- Carries the front hinge of a mower's lid, and stops the lid when it stands open at 90°.
- Datum: midway between two plastic screw bosses, on their top faces; x forward, z up, mm.
- Bosses: at 15.5 either side, for 4.2 mm screws.
- Ledge: plastic, level with the bosses, from x 7.9 to 10.5 and 21 either side of the middle; it carries the bracket's front edge.
- Behind: a round wall, taller than the hinge, comes to x -6.6 at the middle.
- Hinge axis: x 17.5, z 24.5, crosswise; 4 mm pin.
- Lid: two lugs on that pin, inner faces 25.15 either side of the middle.
- When the lid is open, its front rim comes down to x 15.5 at boss height, and may rest there.
- Someone may push the open lid with 10 N, 250 mm from the axis.
- Rain and wet clippings collect here.
- 20,000 a year.

A push of 10 N at 250 mm is 2.5 N m. The lid turns it into a couple between pin and stop, about 24.5 mm apart, so roughly 100 N at the stop, and 112 N at the pin, which bears the push as well. Steel ears 2 mm thick take it easily. Each ear carries 56 N about 20 mm above its root, which is 16 mm wide and 2 mm thick: 56 x 20.5 / 85 = 13.5 MPa. The push also tips the bracket forward over the ledge's front edge, and the screws hold it down. The push acts 250 + 24.5 = 274.5 mm above the ledge: 10 x 274.5 / 10.5 = 260 N, or 130 N each, which is little for 4.2 mm screws in plastic bosses.

Stainless 304 needs no coating in the wet. The blank is stamped from 2 mm strip and both ears are bent up, with an inside radius equal to the thickness.

The ears lean forward to reach the axis ahead of the screws. Their outer faces are 24.9 mm from the middle, which leaves about 0.25 mm to each lug and guides the lid sideways. The pin holes are 4.15 mm, so the pin turns freely.

A tongue, 32 mm wide, reaches to x 15.5. The lid's rim lands on its edge, so the bracket is also the stop.

CAD program (CadQuery, mm):

```python
"""Hinge bracket, drawn where it stands in the mower: the brief's datum is at (250.5, 0, 173.5), with x forward and z up as there."""

import cadquery as cq

LID_AXIS = (268, 198)  # (x, z)
BIG = (4.2, 3.5, 4.7, 8.6)

LID_LUG_Y = 25
HINGE_D = 4
BRACKET_Z, BRACKET_THICK, BRACKET_X, BRACKET_SCREWS = 173.5, 2, (245, 261), [(250.5, 15.5), (250.5, -15.5)]
BRACKET_TONGUE = (266, 16)  # x and half width of the edge that stops the open lid
BRACKET_EAR = [(245, 177.5), (261, 177.5), (261, 185, 3), (273.5, 192, 4), (273.5, 203.5, 5), (260, 203.5, 4), (245, 184, 3)]  # (x, z)

t, out, low, (tip, half) = BRACKET_THICK, LID_LUG_Y - 0.1, BRACKET_Z, BRACKET_TONGUE
high = BRACKET_EAR[0][1]
length = BRACKET_X[1] - BRACKET_X[0]

# channel with rounded bends
inside = (
    cq.Workplane("XY", origin=(BRACKET_X[0], 0, low + t))
    .box(length, 2 * (out - t), high - low, centered=(False, True, False))
    .edges("|X and <Z")
    .fillet(t)
)
channel = (
    cq.Workplane("XY", origin=(BRACKET_X[0], 0, low))
    .box(length, 2 * out, high + t - low, centered=(False, True, False))
    .edges("|X and <Z")
    .fillet(2 * t)
    .cut(inside)
)

# ears that carry the hinge pin
ear = cq.Workplane("XZ", origin=(0, out, 0)).polyline([p[:2] for p in BRACKET_EAR]).close().extrude(t)
for x, z, r in BRACKET_EAR[2:]:
    ear = ear.edges(cq.selectors.NearestToPointSelector((x, out - t / 2, z))).fillet(r)

tongue = (
    cq.Workplane("XY", origin=(BRACKET_X[1], 0, low))
    .box(tip - BRACKET_X[1], 2 * half, t, centered=(False, True, False))
    .edges("|Z and >X")
    .fillet(2)
)

pin = cq.Workplane("XZ", origin=(LID_AXIS[0], 0, LID_AXIS[1])).circle((HINGE_D + 0.15) / 2).extrude(out, both=True)
screws = cq.Workplane("XY", origin=(0, 0, low)).pushPoints(BRACKET_SCREWS).circle(BIG[2] / 2).extrude(t)

result = channel.union(ear).union(ear.mirror("XZ")).union(tongue).cut(pin).cut(screws)
```
